- Turns a swivel shaft by 40° each way, driven by two racks on opposite sides.
- Datum: the shaft's axis. The racks' pitch lines lie 50 mm above and below it.
- Racks: module 5, 20° pressure angle, teeth about 45 mm wide at the pitch line.
- The shaft ends in a 39.9 mm square, 45.5 mm long, whose corners are turned to 50 mm diameter. A washer and bolt on its end hold the pinion.
- At mid-swing two of the square's flats lie parallel to the racks, and each rack has the middle of a tooth gap straight above or below the axis.
- Torque up to 3.3 kN·m, shared by the racks.
- The housing's pocket is 114 mm in diameter.
- Total backlash 0.3 mm; runs in grease.
- 60 a year.

A 50 mm pitch radius at module 5 means 20 teeth, enough to hob without undercut. The tips reach 110 mm, 2 mm clear of the pocket.

Each rack carries 3.3 kN·m / 2 / 50 mm = 33 kN. If a single tooth takes it all, the root sees about 460 MPa, which calls for 42CrMo4 with hardened teeth. Only the teeth are hardened, so that the broached square keeps its size.

That square is 40 mm, for 0.1 mm of play on the shaft. Its corners have a 5 mm radius and still clear the shaft's turned corners by about 1 mm. From there to the tooth roots 17 mm of steel remain. The width is 46 mm, half a millimetre more than the shaft's square, so the end washer clamps the pinion and not the shaft. Each tooth is 0.15 mm thin, half of the backlash. A tooth stands over the middle of each of the square's flats, so that it enters the racks' middle gaps at mid-swing; half a tooth off would shift the swing by 9°.

CAD program (build123d, mm):

```python
"""Pinion."""

import math
from build123d import *

MODULE = 5
TEETH = 20
BACKLASH = 0.3
PINION_W = 46
SQUARE = 40
SQUARE_R = 5
PITCH_R, TOOTH_PITCH = MODULE * TEETH / 2, math.pi * MODULE
CUT = Mode.SUBTRACT


def sin(angle):
    return math.sin(math.radians(angle))


def cos(angle):
    return math.cos(math.radians(angle))


def tan(angle):
    return math.tan(math.radians(angle))


base, root, tip = PITCH_R * cos(20), PITCH_R - 1.25 * MODULE, PITCH_R + MODULE

def flank(r):
    """Half the angle that an involute tooth spans at radius r."""
    pressure = math.acos(min(base / r, 1))
    return math.degrees((TOOTH_PITCH - BACKLASH) / 4 / PITCH_R + tan(20) - math.radians(20) - math.tan(pressure) + pressure)

def polar(r, angle):
    return (r * cos(angle), r * sin(angle))

radii = [base + (tip - base) * (k / 6) ** 1.5 for k in range(7)]
with BuildPart() as part:
    with BuildSketch() as teeth:
        with BuildLine():
            for middle in range(0, 360, 360 // TEETH):
                for side in (-1, 1):
                    Line(polar(root, middle + side * flank(base)), polar(base, middle + side * flank(base)))
                    Spline(*[polar(r, middle + side * flank(r)) for r in radii])
                ThreePointArc(*[polar(tip, middle + side * flank(tip)) for side in (-1, 0, 1)])
                ThreePointArc(*[polar(root, middle + 180 / TEETH + side * (180 / TEETH - flank(base))) for side in (-1, 0, 1)])
        make_face()
        fillet(teeth.vertices().filter_by(lambda corner: math.hypot(corner.X, corner.Y) < root + 0.1), MODULE / 2)
        RectangleRounded(SQUARE, SQUARE, SQUARE_R, mode=CUT)
    extrude(amount=PINION_W)

result = part.part
```
